Support the free end of a 16 mm ball screw that turns at 3,000 rpm. The other end takes all the thrust; this one carries only part of the screw's 0.6 kg and must let it grow by about 0.1 mm when warm.

Datum: screw axis, with z 0 at the face toward the nut, in mm. The bearing is a 6000, 26 x 8, held on the shaft by a circlip. The shaft ends at z 11, and the axis bed at z 12. In a crash the nut's screw heads come right up to z 0, and its grease nipple, 5 across and 21 to the side of the axis, comes past it. A grease gun must reach that nipple from the bed's end. The bed's channel is 64 wide, its floor 31 below the axis, with M5 screws coming up at x ±16, z 6. A slotted sensor sits 30 above the axis on M3 screws at x ±9.5, z 3.5. We need 600 a year.

Bearing height and alignment matter here, strength hardly does. I mill the block from 6061 and anodise it.

The space between nut and bed end is 12 mm, and the block fills it. The 26 mm bore goes straight through, with no shoulder, so the bearing can slide as the screw grows. Bearing, circlip and shaft end all stay inside the 12 mm.

It is 63.8 mm wide, which leaves 0.1 mm per side in the channel, so the channel lines up the screw. The edges have 1 mm chamfers to lead in. Two M5 threads, 9 mm deep, take the screws through the floor.

A 10 mm hole beside the bore lets the grease gun through, and in a crash the nipple enters it instead of hitting metal. It leaves a 3 mm web to the bearing. The top face, 30 mm above the axis, carries the sensor directly and saves a bracket.

CAD program (OpenSCAD, mm):

```openscad
// Idle block. The floating bearing slides in its bore. z = 0 faces the nut.

$fn = 96;
eps = 0.01;

PITCH = [[3, 0.5], [4, 0.7], [5, 0.8], [6, 1], [8, 1.25]];  // ISO metric coarse
TAP_DRILL = [[3, 2.5], [4, 3.3], [5, 4.2], [6, 5], [8, 6.8]];
LEAD_IN = 0.5;
CHANNEL_W = 64;
BED_FLOOR = 5;
SCREW_H = 36;
SHOULDER_X = 378;
SWITCH_PAST = 1;
SWITCH_PITCH = 19;
FLAG_L = 25.5;
GREASE_HOLE = 10;
IDLE_T = 12;

length = SHOULDER_X - IDLE_T;
idle = 26;
bolts = 42;
nut_at = 343;
wide = CHANNEL_W - 0.2;
below = SCREW_H - BED_FLOOR;
above = 30;
foot_x = 16;
HOME_AT = nut_at + FLAG_L + SWITCH_PAST;  // where the sensor's beam lies, from the shoulder at the screw's other end

// The hole tools start at z = 0 and cut along +z.
module drilled(d, depth) {
    translate([0, 0, -eps])
        cylinder(d = d, h = depth + eps);
}

// A reamed or bored through seat with its lead-in.
module bored(d, depth) {
    drilled(d, depth + eps);
    translate([0, 0, -eps])
        cylinder(r1 = d / 2 + LEAD_IN + eps, r2 = d / 2 - LEAD_IN, h = 2 * LEAD_IN + eps);
}

// A blind thread, drilled three pitches deeper.
module tapped(m, depth) {
    drilled(m, depth);
    drilled(lookup(m, TAP_DRILL), depth + 3 * lookup(m, PITCH));
}

// The blank of a screw support: it fills the channel's width, and its lower edges lead in.
module support(t, c = 1) {
    linear_extrude(t)
        hull() {
            translate([-wide / 2 + c, -below])
                square([wide - 2 * c, below + above]);
            translate([-wide / 2, -below + c])
                square([wide, below + above - 2 * c]);
        }
}

module foot_holes(z) {
    for (x = [-foot_x, foot_x])
        translate([x, -below, z])
            rotate([-90, 0, 0])
                tapped(5, 9);
}

difference() {
    support(IDLE_T);
    bored(idle, IDLE_T);
    foot_holes(IDLE_T / 2);
    translate([bolts / 2, 0, 0])
        drilled(GREASE_HOLE, IDLE_T + eps);  // in line with the nut's nipple
    for (x = [-SWITCH_PITCH / 2, SWITCH_PITCH / 2])
        translate([x, above, HOME_AT - length])
            rotate([90, 0, 0])
                tapped(3, 7);
}
```
